A chuck's key pinion is pushed outward by its teeth and must be kept from leaving the rim. Design the piece that holds it.
- All sizes are about the pinion's axis, which lies in the joint plane of a two-piece body.
- Pinion: 27.9 mm head with a groove 3.3 mm wide, floor 22.4 mm across.
- Sleeve round the head: 28 mm inside, 32 mm outside, with a 3.3 mm slot through half its circumference, in line with the groove.
- Rear half of the body: 32 mm seat with a groove 3.3 mm wide and 38.6 mm across.
- Front half: plain 32 mm seat, flat at the joint.
- Thrust: 1.4 kN, while the pinion turns by hand.
- It must go in before the halves are closed and be unable to escape afterwards.
- Greased. 4,000 a year.

Only the rear half of the body has a groove, and the sleeve is open on one side only, so the piece is half a ring. It enters through the sleeve's slot and then lies in both grooves. Once the body closes, the flat of the front half covers its ends and it can't turn out.

It is 23 mm inside and 38 mm outside, which gives 0.3 mm of clearance at each groove floor, and its ends stop 0.3 mm short of the joint. Being 3 mm thick, it has 0.3 mm of side play.

It reaches about 2.5 mm into the pinion's head and 3 mm into the body. The thrust spreads over about 98 mm² of the head, or 14 MPa, so strength is no issue; wear is. Hence C45, hardened. One thickness and a flat outline suit laser cutting from plate, and tumbling takes off the burrs.

The part in build123d (millimetres):

```python
"""Half ring."""

from build123d import *

RING_T = 3
RING_ID = 23
RING_OD = 38
RING_PLAY = 0.3

with BuildPart() as ring:
    with BuildSketch():
        Circle(RING_OD / 2)
        Circle(RING_ID / 2, mode=Mode.SUBTRACT)
        # It lies in the rear body, and the front body closes over its ends
        with Locations((RING_PLAY, 0)):
            Rectangle(RING_OD, 2 * RING_OD, align=(Align.MAX, Align.CENTER), mode=Mode.SUBTRACT)
    extrude(amount=RING_T)

result = ring.part
```
